Idler gears of a pool cleaner turn on posts moulded in ABS, which would wear if the gears ran on them directly. A bearing piece is wanted that also keeps the gear on.

- Post: 7.9 mm across at its end, 8.0 mm at 6.4 mm down, with a central pilot hole for a 3.5 mm screw whose head is 6.65 mm across.
- Gear: acetal, bore 12.25 mm. Its hub is 6 mm long and 18 mm across, and its outer face lies 0.3 mm below the post's end.
- Radial load up to 90 N, at 17 rpm.
- The gear must stay free however hard the screw is driven.
- Permanently under water, with sand about; no grease.
- 600,000 a year.

The gear must stay free while the screw is tight, so the piece clamps on the post's end and the gear floats beneath it. A 2 mm top with a 3.9 mm hole takes the screw. Its 17 mm flange overlaps the gear's hub with 0.3 mm to spare.

Below hangs a sleeve 6.4 mm long, which covers the whole hub. It is 12 mm outside and tapers slightly for the mould. Inside it opens from 8.0 to 8.2 mm, so it slips over the tapered post. The wall is close to 2 mm.

I mould it in HDPE. It takes up almost no water, where nylon would swell and close the clearance, and it slides well against acetal. The pressure is 90/(12 × 6) = 1.25 MPa, low enough at this speed. The mould parts under the flange.

The part in build123d (millimetres):

```python
"""Gear bush."""

from functools import cache
from build123d import *

POST_D = 8


def outline(points, r=0):
    """A flat face through the corners, rounded by r."""
    with BuildSketch() as flat:
        Polygon(*points, align=None)
        if r:
            fillet(flat.vertices(), r)
    return flat.face()


def turned(points, r=0):
    """A ring or hub about z through the (radius, z) corners."""
    return Solid.revolve(Plane.XZ.from_local_coords(outline(points, r)), 360, Axis.Z)


@cache
def make_gear_bush():
    """The journal of a side gear; z = 0 lies on the post's end."""
    with BuildPart() as bush:
        add(turned([(1.95, 0), (POST_D / 2, 0), (POST_D / 2 + 0.1, -6), (POST_D / 2 + 0.5, -6.4), (5.6, -6.4), (5.94, -6), (6, 0), (8.5, 0), (8.5, 1.5), (8, 2), (1.95, 2)]))
    return bush.part


result = make_gear_bush()
```
